This piece ties a router's side beam to its frame at a rear corner, and holds the fixed bearing of the long feed screw.

From the lower outer corner, u inward and z up, it meets:
- beam end, 60 x 60, centre 30/150, four M8 threads on a 30 mm square;
- frame tube, z 0 to 60, M6 threads at 18/35, 165/18 and 165/42; it ends about 2 mm short of the beam, and shims of 0.5 to 4 mm, chosen as measured, fill the gap;
- bearing housing, shaft at 85/211, M5 through-screws at u 67 and 85, z 188 and 234; a lock nut, 17 mm across flats, turns within this piece's thickness and needs a socket;
- an M12 x 1 sensor at 108/140 and an M6 stop screw at 108/168, both adjustable.

The screw pushes or pulls with 2,370 N at most. Nothing may stand above z 260 at the bearing. Left and right corners use the same piece. Indoor use, 240 a year.

With the frame tube shimmed out to the beam's end, all the interfaces lie in one plane, so a flat plate does the job: S235, laser cut, then drilled and tapped, and powder coated. Its lower part is 180 x 180 mm and covers tube and beam. A tab 58 mm wide rises to 240 mm behind the bearing housing.

The tab's root, 31 mm below the shaft, settles the thickness. At 8 mm the peak thrust gives 2370 x 31/(58 x 8²/6) = 119 MPa. At 6 mm it would be 211 MPa, too close to the 235 MPa yield.

A 28 mm hole round the shaft leaves room for a socket on the lock nut. Sensor and stop screw sit in threads cut straight into the plate, so each is set by turning it. Every hole goes right through, so the plate can be turned over for the other corner.

CAD program (build123d, mm):

```python
"""Rear plate, drawn lying flat: x is the brief's u, y is its z, and the thickness rises from z = 0."""

from build123d import *

Z = Vector(0, 0, 1)
SIDES = (-1, 1)


def grid(x, y, along_x, along_y):
    """The four corners of a hole pattern about x, y."""
    return [(x + i * along_x / 2, y + k * along_y / 2) for i in SIDES for k in SIDES]


SHAFT_H = 25
BLOCK_H = 45
SENSOR_D = 12
TUBE = 60
PLATE = 6
HEAVY_PLATE = 8  # takes the feed screw's thrust
BEAM = 60
BEAM_PITCH = 30
CORNER, TAB_W, TAB_TOP = 180, 58, 240
Y_RAIL_Z = 2 * TUBE + BEAM / 2
Y_SCREW_Z = 211
Y_SCREW_IN = BEAM + SHAFT_H  # from the frame's outer face
FRAME_BOLTS = [(18, 35), (165, 18), (165, 42)]
UPRIGHT_IN = BEAM + BLOCK_H + PLATE / 2  # from the frame's outer face
Y_SENSOR, Y_STOP = (UPRIGHT_IN, 140), (UPRIGHT_IN, 168)  # threads of the sensor and the stop screw
SUPPORT_ACROSS = 46
SUPPORT_ROWS = 18
SUPPORT_BOLTS = grid(0, -SUPPORT_ROWS / 2, SUPPORT_ACROSS, SUPPORT_ROWS)
LOCK_NUT_HOLE = 28
BEAM_END = grid(BEAM / 2, Y_RAIL_Z, BEAM_PITCH, BEAM_PITCH)
REAR_PLATE_HOLES = [
    (9, "cut", BEAM_END), (6.6, "drill", FRAME_BOLTS), (LOCK_NUT_HOLE, "cut", [(Y_SCREW_IN, Y_SCREW_Z)]),
    (5.5, "drill", [(Y_SCREW_IN + v, Y_SCREW_Z + u) for u, v in SUPPORT_BOLTS]), (SENSOR_D, "tap", [Y_SENSOR]), (6, "tap", [Y_STOP])]
SINK_D = 11.2  # ISO 10642 M5


def pierce(table, top):
    """The holes of a table, down from the height top."""
    for size, kind, spots in table:
        with Locations(*[(x, y, top) for x, y in spots]):
            if kind == "sink":
                CounterSinkHole(size / 2, SINK_D / 2, counter_sink_angle=90)
            else:
                Hole(size / 2)


def outline(points, plane=Plane.XY, radius=0):
    """A polygon as a sketch, with its corners rounded."""
    with BuildSketch(plane) as sketch:
        with BuildLine():
            Polyline(*points, close=True)
        make_face()
        if radius:
            fillet(sketch.vertices(), radius)
    return sketch.sketch


CORNER_PLATE = [(0, 0), (CORNER, 0), (CORNER, CORNER), (Y_SCREW_IN + TAB_W / 2, CORNER), (Y_SCREW_IN + TAB_W / 2, TAB_TOP),
                (Y_SCREW_IN - TAB_W / 2, TAB_TOP), (Y_SCREW_IN - TAB_W / 2, CORNER), (0, CORNER)]
points = CORNER_PLATE
holes = REAR_PLATE_HOLES
radius = 3
thickness = HEAVY_PLATE

with BuildPart() as piece:
    extrude(outline(points, radius=radius), thickness, dir=Z)
    pierce(holes, thickness)

result = piece.part
```
